Two of these, one each side of the seam, form a guard round the back of a toy robot's shoulder drum and hide the seam there. With two shoulders that makes 400,000 a year.

From the drum's axis at the seam, x toward the hand:
- The drum is 35 mm across and made of two shells that are screwed together last.
- At x -17.5 each shell has a notch in its seam edge, 8.2 wide and 1.05 deep.
- A screw post, 4.9 across, crosses the seam at x -11.
- Moulding stubs, 1.5 wide and up to 0.5 high, stand on the drum at x 0, above and below, within 1 mm of the seam.
- The arm leaves the drum toward +x and must stay free.
- A child may pull the guard straight back with 70 N, and one half may take it all.

The drum's shells close last, so they can trap the guard without screws of its own. Each half has a tab, 8 mm wide and 2.5 thick, that enters the notch and rings the screw post with a 5.1 mm hole. Beside the hole 7.25 mm² of the tab is left, so 70 N gives 10 MPa. If the post bears only on the hole's edge, 1.25 mm off the tab's middle, bending adds 29, and ABS stands the two together.

The tab's root sets its thickness. The pull acts about the middle of the band, 3.75 mm from the seam. A tab 1 thick would suit the notches of 1.05, but its middle lies at 0.5, so 70 N would bend its root with 70 x 3.25 = 228 N mm. On a section of 8 x 1 that is 171 MPa, and still 85 if the other half's tab takes an equal share; ABS bears about 65 in bending. At 2.5 thick the root sees 70 x 2.5 = 175 N mm, or 21 MPa, and 3.5 more from the pull itself.

The drum's designer is asked to make the notch in each shell 2.55 deep instead of 1.05, as the shells don't close on this tab otherwise. The drum has room for this, as the tube round the screw starts 3 mm from the seam. The thicker root may leave a slight sink mark on the guard's back.

The band itself is 1.5 mm proud of the drum and 7.5 mm wide on its side of the seam. It runs round the back and ends in rounded tips 2.5 mm past the axis. That covers the stubs above and below, and two shallow reliefs inside make room for them.

It is injection moulded, parted flat at the seam. The piece is symmetrical above and below, so turning it over gives the other half, and one mould makes all four.

CAD program (build123d, mm):

```python
"""Shoulder band. Half the guard round the back of the drum, with a tab that the shoulder's seam traps."""

import math
from build123d import *

WALL = 1.5
DRAFT = 1.0
SHUT_DRAFT = 4
PLAY = 0.1
STUB_ROOM = 0.6  # ahead of the stub that a gate leaves
DRUM_R = 17.5
BAND_HALF, BAND_PROUD, BAND_END, BAND_TAB = 7.5, 1.5, 2.5, (8, 2.5)  # BAND_TAB: width, and the thickness that its root needs in bending
DRUM_SCREWS = [(-11, 0), (11, 0)]


def oblong(x0, x1, y0, y1, radius=0):
    return polygon([(x0, y0), (x1, y0), (x1, y1), (x0, y1)], radius)


def polygon(points, radius=0, inset=0):
    with BuildSketch() as sketch:
        Polygon(*points, align=None)
        if inset:
            offset(amount=-inset, kind=Kind.INTERSECTION)
        if radius:
            fillet(sketch.vertices(), radius)
    return sketch.face()


def corner(sketch, point):
    return sketch.vertices().sort_by_distance((*point, 0))[0]


def prism(outline, z0, z1, angle=DRAFT, edge=0):
    """The outline at z0, drawn to z1 with draft, and rounded there."""
    way = math.copysign(1, z1 - z0)
    with BuildPart() as solid:
        extrude(outline.moved(Pos(0, 0, z0)), abs(z1 - z0), dir=(0, 0, way))
        if angle:
            draft([f for f in solid.faces() if abs(f.normal_at().Z) < 0.5], Plane((0, 0, z0), z_dir=(0, 0, way)), angle)
        if edge:
            fillet(solid.faces().sort_by(Axis.Z)[-1 if way > 0 else 0].edges(), edge)
    return solid.solid()


def turned(profile, at=(0, 0), rounds=()):
    """A profile of (radius, z) turned about Z. rounds: (corner's number, radius)."""
    with BuildPart() as solid:
        with BuildSketch(Plane.XZ) as section:
            Polygon(*profile, align=None)
            for number, radius in rounds:
                fillet(corner(section, profile[number]), radius)
        revolve(axis=Axis.Z)
    return solid.solid().moved(Pos(*at))


def cut(*solids):
    add(list(solids), mode=Mode.SUBTRACT)


def band_reliefs():
    """Room for the stubs of the shells' gates."""
    return [prism(oblong(-1.3, 1.3, k * (DRUM_R - 1), k * (DRUM_R + STUB_ROOM - PLAY / 2)), 0, WALL, SHUT_DRAFT) for k in (-1, 1)]


inside, outside = DRUM_R + 0.05, DRUM_R + BAND_PROUD
with BuildPart() as band:
    add(turned([(inside, 0), (inside + 0.09, BAND_HALF), (outside - 0.3, BAND_HALF), (outside, 0)], rounds=[(2, 0.7)]))
    with BuildSketch(Plane.XZ):
        with Locations((BAND_END - 20, 0)):
            SlotOverall(40, 2 * BAND_HALF + 0.6)
    extrude(amount=outside + 1, both=True, mode=Mode.INTERSECT)
    with BuildSketch():
        add(oblong(-inside - 0.5, DRUM_SCREWS[0][0], -BAND_TAB[0] / 2, BAND_TAB[0] / 2))
        with Locations(DRUM_SCREWS[0]):
            Circle(BAND_TAB[0] / 2)
            Circle(2.55, mode=Mode.SUBTRACT)
    extrude(amount=BAND_TAB[1])
    cut(*band_reliefs())

result = band.part
```
